The front of a zoom camera's square housing needs a frame that holds its window and can be taken off for repairs. The housing is a tube, 88.9 mm square outside with 10 mm corners and 82.55 mm square inside; a foam gasket, 1.6 mm when squeezed, lies on its front end. From that end, two M4 screws come in through the tube's sides 5.4 mm back and 14 mm above the centre. The window is a glass pane of 81.4 × 81.4 × 3 mm with 8 mm corners, and the lens, 50 mm in diameter, reaches to 5.4 mm behind the tube's end. The camera works in rain and dust on a shaking vehicle; 30 are needed a year.

The frame has to centre in the tube, take threads from the side and hold the glass, so I mill it from 6061.

A flange 6 mm thick matches the tube's outline and presses on the gasket. Behind it a plug, 82.15 mm square and 13 mm long, slides into the tube with 0.2 mm a side. The M4 threads lie 7 mm behind the flange, which is the tube's 5.4 mm plus the squeezed gasket. That is behind the gasket, and dry screws would let rain creep in: a clearance hole of 4.5 mm leaves 0.25 mm round each screw and leads to the gap round the plug, and the threads run through into the opening. So the screws go in with medium-strength thread lock on their tips, which fills the threads and holds against the shaking, and with neutral-cure silicone round their shanks, which fills the tube's holes. Both give way to a hand key; after a repair the old sealant is cleaned off, and new is put on and left to cure before the camera meets rain.

The opening is 66 mm wide and 74 mm high. That leaves side walls of 8 mm for the threads and clears the lens by 8 mm on each side. The top and bottom have no screws and need only 4 mm.

In front, a recess 82 mm square and 3 mm deep takes the pane flush, with 0.3 mm all round for adhesive. The ledge under the glass is at least 3.7 mm wide.

CAD program (build123d, mm):

```python
"""Camera bezel. z points forward from the flange's back face, 1.6 mm in front of the tube's end; y points up."""

import math
from types import SimpleNamespace as Sizes
from build123d import *

TUBE_WALL = 3.175
CAMERA = Sizes(side=88.9, corner=10, ends=(-115, 65), x=57, shelf=28, screw_y=14, bolts=(-50, 0))
UP = (0, 0, 1)
RIGHT = (1, 0, 0)
BACK = (0, 1, 0)
CUT = Mode.SUBTRACT
FROM_ABOVE = (Align.CENTER, Align.CENTER, Align.MAX)


def facing(spot, way):
    """A place at spot whose z points that way."""
    return Plane(spot, z_dir=way).location


def oblong(u0, u1, v0, v1, r=0):
    return [(u0, v0, r), (u1, v0, r), (u1, v1, r), (u0, v1, r)]


def centred(wide, long, r=0):
    return oblong(-wide / 2, wide / 2, -long / 2, long / 2, r)


def outline(corners, plane=Plane.XY):
    """A sketch through corners (u, v) or (u, v, radius)."""
    points, turns = [Vector(*c[:2]) for c in corners], []
    for k, (corner, p) in enumerate(zip(corners, points)):
        a, b = (points[k - 1] - p).normalized(), (points[(k + 1) % len(points)] - p).normalized()
        r, half = corner[2] if len(corner) > 2 else 0, math.radians(a.get_angle(b)) / 2
        turns.append([p + a * (r / math.tan(half)), p + (a + b).normalized() * (r / math.sin(half) - r), p + b * (r / math.tan(half))] if r else [p])
    with BuildSketch(plane) as sketch:
        with BuildLine():
            for turn, after in zip(turns, turns[1:] + turns[:1]):
                if len(turn) == 3:
                    ThreePointArc(*turn)
                if (turn[-1] - after[0]).length > 1e-6:
                    Line(turn[-1], after[0])
        make_face()
    return sketch.sketch


def slab(corners, low, high, along="z", mode=Mode.ADD):
    """Extrudes an outline from low to high: corners are (x, y) along z, (y, z) along x, and (x, z) along y."""
    plane, way = {"z": (Plane.XY, UP), "x": (Plane.YZ, RIGHT), "y": (Plane.XZ, BACK)}[along]
    extrude(outline(corners, Plane(Vector(way) * low, plane.x_dir, plane.z_dir)), high - low, way, mode=mode)


def holes(d, deep, spots, way=UP, frame=Location()):
    """Holes that start at spots, on a face that looks that way."""
    with Locations(*[frame * facing(spot, way) for spot in spots]):
        Cylinder(d / 2, deep, align=FROM_ABOVE, mode=CUT)


CAMERA_INSIDE = CAMERA.side - 2 * TUBE_WALL


def camera_plug():
    slab(centred(CAMERA.side, CAMERA.side, CAMERA.corner), 0, 6)
    slab(centred(CAMERA_INSIDE - 0.4, CAMERA_INSIDE - 0.4, CAMERA.corner - 3), -13, 0)
    for side in (-1, 1):
        holes(4, 12, [(side * CAMERA_INSIDE / 2, CAMERA.screw_y, -7)], (side, 0, 0))  # M4, behind the gasket: thread lock on the threads, silicone in the tube's holes


with BuildPart() as part:
    camera_plug()
    slab(centred(66, 74, 8), -13, 6, mode=CUT)
    slab(centred(82, 82, 8), 3, 6, mode=CUT)

result = part.part
```
